The main beams of a cleanroom robot's floor track are square steel tubes, 88.9 mm across, with 9.5 mm walls and outer corners of 12.7 mm radius. This part shuts the open end of a tube for good against dirt, and carries no load. At one of the robot's four tube ends the plant bolts on its earth strap, whose lug takes two M8 bolts. Measured from the tube's axis, both bolts lie 25 mm to one side, one of them 1 mm and the other 29 mm below the axis. We need 240 a year.

The cap has to be welded to a steel tube and do nothing else but hold an earth lug, so it is mild steel plate, 4.76 mm thick, cut by laser.

It is 86.9 mm square, 2 mm less than the tube. That leaves a step of 1 mm all round for the weld to lie in. Its corners have 11.7 mm radius, so the step stays even there too.

The two holes are tapped M8 straight into the plate. That gives 4.76 / 1.25 = 3.8 turns of thread, enough for a lug that carries current and no force. But the track is painted, caps and all, and paint insulates. With the lug laid straight on the coat, the bond might not carry a fault current. So a toothed M8 washer lies between lug and cap at each bolt, and bites through to the steel. The program below builds only the cap, and the robot's parts list has the two bolts but no such washers yet, so both must still be added there. The lower hole's edge lies 33 mm from the axis and the tube's inner wall 34.9 mm, so the bolts' ends enter free space.

All four caps get the holes, so there is only one piece to stock, and the plant can choose among the three ends that no cover hides. The six holes left over must be plugged against dirt.

CAD program (FreeCAD, mm):

```python
"""Beam cap."""

import FreeCAD as App
import Part
from FreeCAD import Vector

BEAM = 88.9
BEAM_CORNER = 12.7
BEAM_CAP = 4.76
BOND_SCREWS = [(25, -29), (25, -1)]  # in a beam's cap, for the plant's earth bond; toothed washers under its lug bite through the paint

side = BEAM - 2
cap = Part.makeBox(side, side, BEAM_CAP, Vector(-side / 2, -side / 2, 0))
corners = [e for e in cap.Edges if e.BoundBox.ZLength > BEAM_CAP / 2]
cap = cap.makeFillet(BEAM_CORNER - 1, corners)

for x, y in BOND_SCREWS:
    cap = cap.cut(Part.makeCylinder(8 / 2, BEAM_CAP + 2, Vector(x, y, -1)))

result = cap
Part.show(result)
```
